Each road wheel of a 380 kg tracked robot hangs on a bell crank made as a fork: two plates on a common hub. This is the plate next to the hull.

Take the pivot as zero, with forward at 0° and up at 90°. The hub's end is 32 in diameter and is welded into the plate. The wheel's axle lies 130 out at 236°, the spring unit's pin 58 out at 130°. Both are steel sleeves with a 24.95 collar, which must slide through this plate while a screw draws them against the other one. Holes must line up across the fork after welding. With the jet firing, count on 2.5 kN upward at the wheel, shared by the two plates. Mud, water and grit throughout. We need 1,200 a year.

A flat profile in S355, 10 mm thick, does this job: it is laser cut, tumbled to take off the sharp edges, and welded to the hub.

The outline is two tapering legs, drawn as tangents from a 24 mm radius round the pivot to 21 mm round each sleeve. That leaves 8.5 mm of metal round the sleeves' finished holes. A 12 mm fillet rounds the inner corner where the legs meet.

This plate's share is 1,250 N. Just outside the hub the long leg is 47 mm wide and sees 74 N m, which makes about 20 MPa. The plate could be thinner for strength alone, but 10 mm also gives the sliding collars a decent length to bear on.

The hub's hole is 32.3, an easy fit for welding. The two sleeve holes are finished at 25 by reaming after welding, in line with the opposite plate, because the weld pulls the fork. Cut at 25 straight away, they would leave the reamer nothing to take. So the laser cuts them at 23: that leaves 1 mm a side to bore them true ahead of the reamer.

The model, in CadQuery:

```python
"""Inner arm plate as the laser cuts it, with its sleeve holes still under size."""

from math import acos, atan2, cos, degrees, hypot, radians, sin
import cadquery as cq


def polar(length, angle, start=(0, 0)):
    return (start[0] + length * cos(radians(angle)), start[1] + length * sin(radians(angle)))


ARM, ARM_ANGLE = 130, 236
CRANK, CRANK_ANGLE = 58, 130
ARM_T = 10
HUB_D = 32
COLLAR_D = 25  # the sleeve holes' finished size
REAM_STOCK = 1  # a side, to bore and ream them in line after welding


def tangents(circles):
    """For circles in anticlockwise order, the direction in which a band leaves each, seen from its centre."""
    return [degrees(atan2(b[1] - a[1], b[0] - a[0]) - acos((a[2] - b[2]) / hypot(b[0] - a[0], b[1] - a[1]))) for a, b in zip(circles, circles[1:] + circles[:1])]


def banded(circles):
    """The outline of a band drawn tight round circles (x, y, radius)."""
    leave = tangents(circles)
    x, y, r = circles[0]
    outline = cq.Workplane("XY").moveTo(*polar(r, leave[-1], (x, y)))
    for k, (x, y, r) in enumerate(circles):
        after = circles[(k + 1) % len(circles)]
        middle = leave[k - 1] + (leave[k] - leave[k - 1]) % 360 / 2
        outline = outline.threePointArc(polar(r, middle, (x, y)), polar(r, leave[k], (x, y)))
        outline = outline.lineTo(*polar(after[2], leave[k], after))
    return outline.close()


hole = COLLAR_D - 2 * REAM_STOCK
end = 21

axle, crank = polar(ARM, ARM_ANGLE), polar(CRANK, CRANK_ANGLE)
corner = polar(30, (ARM_ANGLE + CRANK_ANGLE) / 2)

plate = (
    banded([(0, 0, 24), (*axle, end)])
    .extrude(ARM_T)
    .union(banded([(0, 0, 24), (*crank, end)]).extrude(ARM_T))
    .edges("|Z")
    .edges(cq.selectors.NearestToPointSelector((*corner, ARM_T / 2)))
    .fillet(12)
    .pushPoints([(0, 0)])
    .circle(HUB_D / 2 + 0.15)
    .cutBlind(ARM_T)
    .pushPoints([axle, crank])
    .circle(hole / 2)
    .cutBlind(ARM_T)
)

result = plate
```
